Design the housing for the spindle bearings of a 100 kg welding positioner. Zero is the underside of an insulating liner beneath the deck; up is positive.

The liner has a 102 mm bore and reaches up to +7 mm. Four M8 screws on a 130 mm circle come down through it and end at −10 mm. Two taper roller bearings, 65 × 90 × 17 with cups 14 mm wide, lie from −8 to +9 and from −25 to −42 mm, the large ends of their rollers outward. A 75 × 95 × 10 shaft seal must keep spatter out above. A copper ring on the spindle starts at +22 mm; a gear 148 mm across starts at −42 mm and turns with the spindle.

The worst load is 1 kN sideways, 175 mm above zero. The hub can run 60 K warmer than the shop. Build rate: 200 a year, one each.

Bearing fit decides the material. Over 60 K an aluminium hub would grow about 90 × 11·10⁻⁶ × 60 = 0.06 mm more than the steel cups and release them. Steel S355 grows with them, so a 0.04 mm press holds. It is turned from hollow bar and zinc plated with the seats masked.

Both cups rest on a central web, 82 mm in bore and 17 mm long, from −8 to −25 mm. The cones are drawn in from outside, which spreads the lines of support and helps against the 175 N m.

The body is 101.7 mm across, to slip into the liner, with 5.9 mm of wall round the cups. Its top end takes the seal in a 95 mm bore, 10 mm deep, and stops 1 mm under the copper ring. The lower end stops 0.5 mm over the gear, a narrow gap that shields the bearing without a second seal. A flange of 146 × 12 mm gives the M8 screws 10 mm of thread.

CAD program (build123d, mm):

```python
"""Bearing hub, drawn about the spindle's axis, up along z. The brief's zero, the liner's underside, lies at z = 24 (HUB_FACE)."""

import math
from build123d import *

PLATE = 5
DECK_TOP = 31
DECK_UNDER = DECK_TOP - PLATE
BEARING_OD = 90
BEARING_T = 17
UPPER_SEAT, LOWER_SEAT = 16, -1  # the hub's two shoulders
CUP_PRESS = 0.04
SEAL_OD = 95
SEAL_W = 10
HUB_D, HUB_TOP, HUB_PLAY, HUB_SCREWS, HUB_PCD = 102, 45, 0.3, 4, 130
HUB_FLANGE_D, HUB_FLANGE_T, HUB_WEB_D, HUB_GAP = 146, 12, 82, 0.5  # the gap over the gear seals the lower bearing
HUB_BOTTOM = LOWER_SEAT - BEARING_T + HUB_GAP
LEAD_IN = 0.5
INSULATION = 2
HUB_FACE = DECK_UNDER - INSULATION
DOWN = (Align.CENTER, Align.CENTER, Align.MAX)


def polar(r, angle):
    return r * math.cos(math.radians(angle)), r * math.sin(math.radians(angle))


def circle_of(count, pcd):
    return [polar(pcd / 2, 360 * k / count) for k in range(count)]


def outline(*corners):
    """A closed outline through (x, y), or (x, y, radius) where the corner is round."""
    with BuildSketch() as shape:
        Polygon(*[c[:2] for c in corners], align=None)
        for x, y, radius in [c for c in corners if len(c) == 3]:
            fillet(shape.vertices().sort_by_distance((x, y, 0))[0], radius)
    return shape.sketch


def turned(*profile, mode=Mode.ADD):
    """Revolves an outline of (radius, z) about z."""
    revolve(Plane.XZ * outline(*profile), Axis.Z, mode=mode)


def pierce(d, t, *places):
    """Holes through a wall t thick, from each place on its face inward."""
    with Locations(*places):
        Cylinder(d / 2, t, align=DOWN, mode=Mode.SUBTRACT)


r, flange, seat, seal, web, c = (HUB_D - HUB_PLAY) / 2, HUB_FLANGE_D / 2, (BEARING_OD - CUP_PRESS) / 2, SEAL_OD / 2, HUB_WEB_D / 2, LEAD_IN
under = HUB_FACE - HUB_FLANGE_T
with BuildPart() as hub:
    turned((seal + c, HUB_TOP), (r - 2 * c, HUB_TOP), (r, HUB_TOP - 2 * c), (r, HUB_FACE), (flange - c, HUB_FACE), (flange, HUB_FACE - c), (flange, under + c), (flange - c, under),
           (r, under, 1), (r, HUB_BOTTOM + c), (r - c, HUB_BOTTOM), (seat + c, HUB_BOTTOM), (seat, HUB_BOTTOM + c), (seat, LOWER_SEAT), (web, LOWER_SEAT), (web, UPPER_SEAT),
           (seat, UPPER_SEAT), (seat, HUB_TOP - SEAL_W - c), (seat + c, HUB_TOP - SEAL_W), (seal, HUB_TOP - SEAL_W), (seal, HUB_TOP - c))
    pierce(8, HUB_FLANGE_T, *[Pos(x, y, HUB_FACE) for x, y in circle_of(HUB_SCREWS, HUB_PCD)])  # M8

result = hub.part
```
